This wall closes the front of a drone's hub, between two horizontal plates. It keeps fingers and grit out at the front and carries no flight load. It doesn't seal the hub: both plates have openings wider than a finger.

Datum: middle of the wall.
- The plates are 2 mm thick and 50 mm apart.
- Each has two slots for the wall, centred 45 mm left and right. A slot is 1.6 mm wide and 12.1 mm long between the centres of its round ends.
- Metal blocks at both ends leave 149 mm between them. Over the middle 34 mm of the height they are open, as far as the arm's 40 mm tube.
- A plug or lamp needs an opening of 15 x 12 mm, centred 38 mm to one side at mid-height.
- Nothing may stand out beyond the plates' outer faces.
- It must be light. Outdoor use; 150 a year.

With no load to carry, weight and easy cutting decide. Phenolic laminate 1.5 mm thick is light, stands damp and routs cleanly, and it fits the 1.6 mm slots. Sheet is commonly sold to about ±0.15 mm, though, so where it measures over 1.55 mm the tabs are sanded down to that first.

The panel is 146 mm long, which leaves about 1.5 mm to the block at each end, and 50 mm high, so its edges meet both plates. Two 12 mm tabs above and two below reach 2 mm further and end flush with the plates' outer faces. Their corners are chamfered by 0.5 mm to find the slots. Where the blocks are open, about 10 mm stays free between the panel's end and the arm's tube at mid-height, and nearly 20 mm at the top and bottom of the opening. Grit can pass there, so the panel alone doesn't keep it out. Soft foam must be glued into each opening, from the tube to the panel's end, and sealant must close the 1.5 mm slits above and below it.

A router leaves a radius in the corner beside each tab, which would hold the panel's edge off the plate. A 2.4 mm round relief there removes it. The 15 x 12 mm window has 1.5 mm corner radii for the same cutter.

The part in build123d (millimetres):

```python
"""Front wall, lying on its inner face: x runs along the wall and y up it, from the middle of that face."""

from build123d import *

EDGE = 0.5
HUB_GAP = 50
PLATE_T = 2
WALL_T, WALL_L = 1.5, 146
TAB_W = 12
TAB_X = 45
TAB_RELIEF = 2.4  # clears the cutter's corner beside each tab
WINDOW, WINDOW_X, WINDOW_ROUND = (15, 12), -38, 1.5


def make_side_wall():
    with BuildPart() as wall:
        with BuildSketch() as face:
            Rectangle(WALL_L, HUB_GAP)
            with GridLocations(2 * TAB_X, 0, 2, 1):
                Rectangle(TAB_W, HUB_GAP + 2 * PLATE_T)
            chamfer([v for v in face.vertices() if abs(v.Y) > (HUB_GAP + PLATE_T) / 2], EDGE)
            with GridLocations(2 * TAB_X, HUB_GAP, 2, 2), GridLocations(TAB_W + TAB_RELIEF, 0, 2, 1):
                Circle(TAB_RELIEF / 2, mode=Mode.SUBTRACT)
        extrude(amount=WALL_T)
    return wall.part


plain = make_side_wall()
with BuildPart() as wall:
    add(plain)
    with BuildSketch(), Locations((WINDOW_X, 0)):
        RectangleRounded(*WINDOW, WINDOW_ROUND)
    extrude(amount=WALL_T, mode=Mode.SUBTRACT)

result = wall.part
```
